The wing panels of our model plane are moulded as ribbed shells, open below. Design the flat skin that closes one; the same piece, turned over, should close the other. 12,000 a year. In mm, x runs forward from a line 5 ahead of the root's trailing edge, and y outward from the root.

The recess for it is 2 deep. The ribbed area runs to x 167.5 and y 555. A 10 mm spar tube at x 120, out to y 380, rests on the skin. Keep clear of:
- bolt sleeves, 7.5 across, at y 36, x 158 and 50
- a boom fairing at y 170, up to 42 wide, tapering to its tip at x 114
- the aileron's hinge, from x 49 at y 233 to x 65 at y 508, and the 0.8 thick carbon strip along it, whose front face is 1.4 ahead of the hinge line
- a servo housing, 43 x 42, centred at x 90, y 331, turned 3.3°
- the servo's arm, in a space 22 wide at x 97 that reaches 4 past the housing's outer end
- a cable groove, 5 wide at x 112.5 from y 42 to 170, then 3.6 wide at x 101 from y 195 to 322

Lift is 16 N a panel, and water must drain.

An open shell twists easily; closing it turns each bay into a box. The skin also presses the spar up into its bed. It should add little weight, so I use 2 mm foam sheet, which is thinner than we can mould. A steel-rule die cuts outline and openings in one stroke.

One sheet covers spar and bays from x = 167.5 back to the carbon strip at the hinge, and inboard of the boom to x = 26. It has no top or bottom, so turned over it fits the other panel.

The rear edge steps forward to x = 61 at the root, passing ahead of the rear bolt. A notch 44 mm wide, narrowing to 16 mm at x = 115, goes round the fairing. The front bolt's sleeve gets a 9 mm hole.

The window round the servo housing is 1 mm larger on each side, and at its outer end runs 3 mm further over a width of 22 mm, for the servo's arm. The cable groove stays open, so leads can be pressed in after gluing. Eleven 3 mm holes let water out. Three of them serve only two bays beside the spar, between the boom and y = 382. Eight more bays outside the fuselage would keep whatever seeps past the glue, so each of them has a hole too: at x = 48, 88 and 145 on y = 100, at x = 75 on y = 250, and at x = 90 and 145 on both y = 425 and y = 510.

The part in build123d (millimetres):

```python
"""Wing sole. Die-cut sheet, glued to ribs and spar; turned over, it fits the right panel."""

import math
from build123d import *

GLUE = 0.1  # bond line
SOLE_T = 2
WING_Z = 101  # the flat sole
SOLE_NOSE, SOLE_TAIL, SOLE_TIP = 167.5, 26, 555  # one sheet covers spar and bays
SOLE_ROOT, SOLE_NOTCH = (61, 50), [(85, 22), (115, 8)]  # x, half width: round the rear bolts, round the fairing
LEAD_GROOVE = [(112.5, 42, 2.5), (112.5, 170, 2.5), (101, 195, 1.8), (101, 322, 1.8)]  # x, y, half width; open, from the fuselage to the aileron servo
DRAINS, DRAIN_D = [(110, 255), (110, 303), (145, 211), (48, 100), (88, 100), (145, 100), (75, 250),
                   (90, 425), (145, 425), (90, 510), (145, 510)], 3  # every closed bay outside the fuselage has one
SERVO_BLISTER = ((14, 57), (-41, 1))
BOLT_Y, BOLTS = 36, [(158, 118), (50, 110)]  # x, top of the bolt's sleeve (not used here)
CUP_STEM = 7.5
HINGE_GAP = 1.2
AILERON_AT = (49, 233)
AILERON_SWEEP = 3.3
AILERON_HORN = 120
STRIP_T = 0.8
HORN_HOLE_X = -2
HORN_HOLES = (10, 12.5, 15)
LINK_L = 43
SERVO_L = 22.8
SERVO_UP = 6.8
SERVO_DOWN = 15.9
SERVO_AXIS = 6.1
SERVO_EARS = 32.3
SERVO_EAR_T = 2.5
SERVO_COLLAR_H = 4
ARM_Z = 14.25
ARM_HOLES = (8.5, 11, 13.5)
SERVO_MID = SERVO_AXIS - SERVO_L / 2
SERVO_LEAD_Z = 4 - SERVO_DOWN
SERVO_PLAY, ARM_ROOM, LEAD_ROOM = 0.3, (22, 5), 6
AILERON_SERVO_Z = 2
BOOM_Y = 170
SIDES = (1, -1)  # left, right


def tan(degrees):
    return math.tan(math.radians(degrees))


def about(middle, size):
    return middle - size / 2, middle + size / 2


def wider(span, by):
    return span[0] - by, span[1] + by


def polygon(points, radius=0):
    with BuildSketch() as outline:
        Polygon(*points, align=None)
        if radius:
            fillet(outline.vertices(), radius)
    face = outline.face()
    return face if face.normal_at().Z > 0 else -face


def rectangle(u, v, radius=0):
    return polygon([(u[0], v[0]), (u[1], v[0]), (u[1], v[1]), (u[0], v[1])], radius)


def aileron_hinge(side, along=0):
    """On the hinge line, along from its inner end: x forward, y along the hinge, z up."""
    return Pos(AILERON_AT[0], side * AILERON_AT[1], WING_Z) * Rot(0, 0, -side * AILERON_SWEEP) * Pos(0, side * along, 0)


def linkage(hinge, out, up, horn_z, horn_hole, servo_z):
    """Places of a servo, arm, rod and horn. hinge: at the horn; out: the way of the servo's shaft along y; up: the way of horn and arm along z."""
    pin = Vector(HORN_HOLE_X, 0, horn_z + up * horn_hole)
    tip_z = servo_z + up * ARM_HOLES[-1]
    tip = Vector(pin.X + math.sqrt(LINK_L ** 2 - (tip_z - pin.Z) ** 2), 0, tip_z)
    servo = Plane((tip.X, -out * ARM_Z, servo_z), x_dir=(1, 0, 0), z_dir=(0, out, 0)).location
    turned = Rot(0 if up > 0 else 180, 0, 0)
    rod = Plane(pin, x_dir=tip - pin, z_dir=(tip - pin).cross(Vector(0, out, 0))).location
    return dict(hinge=hinge, servo=hinge * servo, arm=hinge * servo * Rot(0, 0, 0 if out * up < 0 else 180), rod=hinge * rod,
                horn=hinge * Pos(0, 0, horn_z) * turned, pin=(hinge * Pos(pin)).position, tip=(hinge * Pos(tip)).position,
                axis=Plane(hinge).y_dir, servo_x=tip.X)


AILERONS = {side: linkage(aileron_hinge(side, AILERON_HORN), side, -1, 0, HORN_HOLES[2], AILERON_SERVO_Z) for side in SIDES}


def servo_outline(servo_x):
    """Room for a servo on its side, with its ears, arm and lead; in its linkage's frame, the shaft along +y."""
    case_x, ears_x = (about(servo_x + SERVO_MID, length + 2 * SERVO_PLAY) for length in (SERVO_L, SERVO_EARS))
    with BuildSketch() as room:
        add(rectangle(case_x, wider((-ARM_Z - SERVO_DOWN, -ARM_Z + SERVO_UP + SERVO_COLLAR_H), SERVO_PLAY)))
        add(rectangle(ears_x, wider((-ARM_Z, -ARM_Z + SERVO_EAR_T), SERVO_PLAY)))
        add(rectangle(about(servo_x, ARM_ROOM[0]), (-ARM_Z + SERVO_UP + 2, ARM_ROOM[1])))
        add(rectangle((case_x[1] - 1, ears_x[1] + 1), (-ARM_Z - SERVO_DOWN - LEAD_ROOM, -ARM_Z + SERVO_LEAD_Z + 3)))
    return room.face()


def sole_outline(grown=0):
    """Plan of the sheet under the left panel; it stays ahead of the rear bolt and the fairing, and reaches the aileron's hinge."""
    def behind(y):
        return AILERON_AT[0] + HINGE_GAP / 2 + STRIP_T + GLUE + (y - AILERON_AT[1]) * tan(AILERON_SWEEP), y
    outer, inner = ([(x, BOOM_Y + s * half) for x, half in SOLE_NOTCH] for s in SIDES)
    plan = polygon([(SOLE_NOSE, 0), (SOLE_NOSE, SOLE_TIP), behind(SOLE_TIP), behind(outer[0][1]), *outer, *inner[::-1],
                    (SOLE_TAIL, inner[0][1]), (SOLE_TAIL, SOLE_ROOT[1]), SOLE_ROOT, (SOLE_ROOT[0], 0)])
    return Face(plan.outer_wire().offset_2d(grown, kind=Kind.INTERSECTION)) if grown else plan


def groove_outline(rows=LEAD_GROOVE, grown=0):
    return polygon([(x + s * (half + grown), y) for s in SIDES for x, y, half in rows[::s]])


def at_aileron_horn(outline):
    """From the left linkage's frame into the wing's plan."""
    return Pos(0, 0, -WING_Z) * AILERONS[1]["hinge"] * outline


def aileron_servo_outline():
    return at_aileron_horn(servo_outline(AILERONS[1]["servo_x"]))


def sole_holes():
    return [((BOLTS[0][0], BOLT_Y), CUP_STEM + 1.5), *((at, DRAIN_D) for at in DRAINS)]


window = rectangle(*(wider(span, 1) for span in SERVO_BLISTER))
with BuildPart() as sole:
    with BuildSketch():
        add(sole_outline())
        add([at_aileron_horn(window), aileron_servo_outline(), groove_outline()], mode=Mode.SUBTRACT)
        for at, d in sole_holes():
            with Locations(at):
                Circle(d / 2, mode=Mode.SUBTRACT)
    extrude(amount=SOLE_T)

result = sole.part
```
